Design the main beam of a palletizing robot's forearm, 120 a year. It joins two parallel cross axes 1,380 mm apart. At the elbow it is welded to a round boss, 254 mm across and 165 mm long; at the wrist to a hub, 82 mm across and 170 mm long, that passes right through it. It bends with 2.8 kN m in the arm's plane and 2.2 kN m sideways, millions of times. The wrist's side plates stand 210 mm apart and swing round the hub. Between them cables hang ahead of the hub, so nothing beyond the wrist axis may reach outside a 110 mm radius from it. A separate curved plate will close the beam's end between its side walls. The closed beam must be vented for stress relief. Each side wall also takes an M8 blanking screw, 890 mm from the elbow axis and 30 mm below the beam's centre line.

The load comes from both directions, so a closed box section suits it. I saw S235 rectangular tube, 203 by 152 by 6.35 mm, with its depth in the arm's plane. Bending gives 11 MPa in plane and 10 MPa sideways, low enough for welds that see millions of cycles. Its width leaves 6 mm of the boss proud on either side for the weld.

At the elbow the end is coped to the 254 mm boss. The wide walls are bevelled to a 1.5 mm root, so the weld goes through the wall; the square-cut narrow walls open a V against the boss by themselves.

A square end at the wrist would sweep 144 mm and catch the cables. I cut the narrow walls away from 20 mm behind the axis and round the two side walls to 101 mm. Each has an 82.2 mm hole for the hub. The curved plate closes the window between them. 5 mm holes near both ends let the air out in the furnace.

CAD program (FreeCAD, mm):

```python
"""Forearm tube."""

import math
import FreeCAD as App
import Part
from FreeCAD import Vector

WELD_GAP = 0.2  # on the diameter of a piece that is set into a tube
ROOT_FACE = 1.5  # what a weld bevel leaves of a wall; the weld goes through it and fills the bevel, and is not drawn
VENT = 5
FOREARM = 1380
FORE_TUBE = (203.2, 152.4, 6.35)
FORE_BOSS_D = 254
FORE_PLUG, FORE_VENTS = (890, -30), [(148, 0), (FOREARM + 64, 0)]
FORE_END_R = 101
NOSE_LEG = 20
NOSE_CORNER = 8
WRIST_HUB_D = 82


def bore(shape, d, z0, z1, at=((0, 0),)):
    for x, y in at:
        shape = shape.cut(Part.makeCylinder(d / 2, z1 - z0, Vector(x, y, z0)))
    return shape


def lead_in(shape, d, z, way, size):
    """The chamfer at the mouth of a bore that opens toward `way`."""
    return shape.cut(Part.makeCone(d / 2, d / 2 + size, size, Vector(0, 0, z - way * size), Vector(0, 0, way)))


def rounded(length, depth, width, radius, start, axis):
    """A box from x = start, centred in y and z, with its edges along `axis` rounded."""
    box = Part.makeBox(length, depth, width, Vector(start, -depth / 2, -width / 2))
    edges = [e for e in box.Edges if abs(e.tangentAt(e.FirstParameter).dot(axis)) > 0.9]
    return box.makeFillet(radius, edges)


def box_tube(section, start, end):
    """A length of rectangular tube along x: its depth along y, its width along z."""
    depth, width, wall = section
    along = Vector(1, 0, 0)
    outside = rounded(end - start, depth, width, 2 * wall, start, along)
    inside = rounded(end - start, depth - 2 * wall, width - 2 * wall, wall, start, along)
    return outside.cut(inside)


def saddle_foot(section, d):
    """How far from the centre of a round boss the tube's narrow walls meet it."""
    return math.sqrt((d / 2) ** 2 - (section[0] / 2 - section[2]) ** 2)


def bevelled_cope(shape, section, d):
    """Fits a tube's end to a round boss, for a weld through the whole wall: the wide walls are bevelled, and the square ends of the narrow ones open a V by themselves."""
    _, width, wall = section
    shape = bore(shape, d, -width, width)
    for side in (-1, 1):
        shape = lead_in(shape, d, side * width / 2, side, wall - ROOT_FACE)
    return shape


def nose_window():
    """What is cut from the forearm's narrow walls at the wrist, and closed by the nose."""
    depth, width, wall = FORE_TUBE
    return rounded(2 * (depth + NOSE_LEG), 2 * depth, width - 2 * wall, NOSE_CORNER, FOREARM - NOSE_LEG, Vector(0, 1, 0))


depth, width, wall = FORE_TUBE
part = box_tube(FORE_TUBE, saddle_foot(FORE_TUBE, FORE_BOSS_D), FOREARM + depth / 2)
part = bevelled_cope(part, FORE_TUBE, FORE_BOSS_D)
part = part.cut(nose_window())
end = Part.makeBox(depth, 2 * depth, 2 * width, Vector(FOREARM, -depth, -width))
end = bore(end, 2 * FORE_END_R, -width, width, [(FOREARM, 0)])
part = part.cut(end)
part = bore(part, WRIST_HUB_D + WELD_GAP, -width, width, [(FOREARM, 0)])
part = bore(part, VENT, -width, width, FORE_VENTS)
part = bore(part, 8, -width, width, [FORE_PLUG])

result = part.removeSplitter()
Part.show(result)
```
